Heavy pivot pins on a transport vehicle must neither creep out of their plates nor turn in them, and a fitter must be able to free them with a hand key.

Datum: the pin's axis, and the outer face of the plate that the pin passes through.

- The pin is 49.94 mm in diameter and stands out of the plate. It has a flat-bottomed slot across its upper side, beginning at the plate's face: 8.5 wide along the pin, its floor 16.4 above the axis.
- The plate has two M8 threads, 37 above the axis and 32 to each side.
- The worst pivot load is 60 kN. Friction at 0.1 can push the pin endwise with 6 kN, and turn it with 150 N m.
- Floor water and dirt reach it.
- 120 a year.

A flat bar lying on the plate, with its lower edge in the pin's slot, blocks both movements at once. It is laser-cut from 8 mm S235, tumbled and zinc plated.

The thickness follows from the slot: 8 in 8.5 leaves half a millimetre to slip it in. Heavy plate to EN 10029 may be more than that over its thickness, and would not go in. So the bars are cut from hot-rolled strip sheet, measured before cutting: 8.3 at most. The bar is 100 x 40 mm with 5 mm corners. Two 9 mm holes, 64 apart on its middle line, match the threads.

With the screws 37 above the axis, the lower edge lies at 17. That is 0.6 clear of the slot's floor, and about 8 mm deep in the pin. The engaged area is some 200 mm², so an endwise push of 6 kN presses it with 30 MPa. If the pin tries to turn, the slot's flat floor comes up against the straight edge.

The shape is the same either way up and either way round, so it cannot be fitted wrongly.

The model, in OpenSCAD:

```openscad
// Pin keeper, drawn about its own middle, which is 37 above the pin's axis; the face at z = 0 lies on the plate.

$fn = 96;

keeper = [100, 40, 8];
keeper_screws = 64;
clear_8 = 9;
corner_r = 5;
eps = 0.01;

module rounded_rectangle(size, r) {
    offset(r = r)
        square([size[0] - 2 * r, size[1] - 2 * r], center = true);
}

difference() {
    linear_extrude(height = keeper[2])
        rounded_rectangle(keeper, corner_r);

    for (x = [-1, 1] * keeper_screws / 2)
        translate([x, 0, -eps])
            cylinder(d = clear_8, h = keeper[2] + 2 * eps);
}
```
